The base plate of a cabinet has a large window in its middle, which needs a floor. Measure x and y from the window's centre; the doorway is at -y.

- The window is 480 (x) by 450 (y).
- A 14 kg controller stands on four feet at (±262, -175) and (±262, -15), and an electrical plate on two at (±262, 100). M6 screws go through feet and floor into the base plate.
- The floor goes in through the finished cabinet's doorway, 602 mm wide.
- Two 8 mm drain holes in the base plate at y -287.5 must stay open.
- Cables, and part of a 2-litre coolant can, rest on it. It may get wet.
- Quantity: 100 a year.

All six feet stand outside the window, 22 mm past its edge, so the base plate takes their weight and the floor is only clamped between. It can be thin: 1.5 mm sheet, laser-cut flat with no folds.

It measures 580 x 530 mm. That overlaps the window by 50 mm in x and 40 mm in y, takes in the screws at x ±262, and passes the 602 mm doorway with 11 mm at each side. Its edge at y -265 ends 18.5 mm short of the drain holes and leaves them open. The sheet lies level, so it doesn't lead spilt coolant to them: what stays on it must be wiped up.

Six 6.6 mm holes clear the M6 screws, which hold the floor without fasteners of its own. Galvanised DX51D stands the damp without paint. Corners are rounded 5 mm.

The model, in FreeCAD:

```python
"""Floor. The window's centre is at x = -618, y = 0 here, and the sheet's underside at z = 0."""

import FreeCAD as App
import Part
from FreeCAD import Vector

CLEAR = {2.5: 2.9, 3: 3.4, 4: 4.5, 5: 5.5, 6: 6.6, 8: 9, 10: 11}
FRONT = -1103
REAR = -133
MIDDLE = (FRONT + REAR) / 2
SHEET = 1.5
FLOOR_SHEET = (580, 530)
CONTROLLER_Y = -95
CONTROLLER_SCREWS = (524, 160)
GEAR_Y = 120
GEAR_GAUGE = 20
GEAR_SCREWS = (-262, 262)


def corners(length, width, z=0):
    return [Vector(x * length / 2, y * width / 2, z) for x in (-1, 1) for y in (-1, 1)]


CONTROLLER_FEET = [Vector(MIDDLE, CONTROLLER_Y, 0) + p for p in corners(*CONTROLLER_SCREWS)]
GEAR_FEET = [Vector(MIDDLE + x, GEAR_Y - GEAR_GAUGE, 0) for x in GEAR_SCREWS]

length, width = FLOOR_SHEET
floor = Part.makeBox(length, width, SHEET, Vector(MIDDLE - length / 2, -width / 2, 0))
floor = floor.makeFillet(5, [e for e in floor.Edges if e.BoundBox.ZLength > SHEET / 2])
holes = [Part.makeCylinder(CLEAR[6] / 2, SHEET, p) for p in CONTROLLER_FEET + GEAR_FEET]
floor = floor.cut(holes)

result = floor
Part.show(result)
```
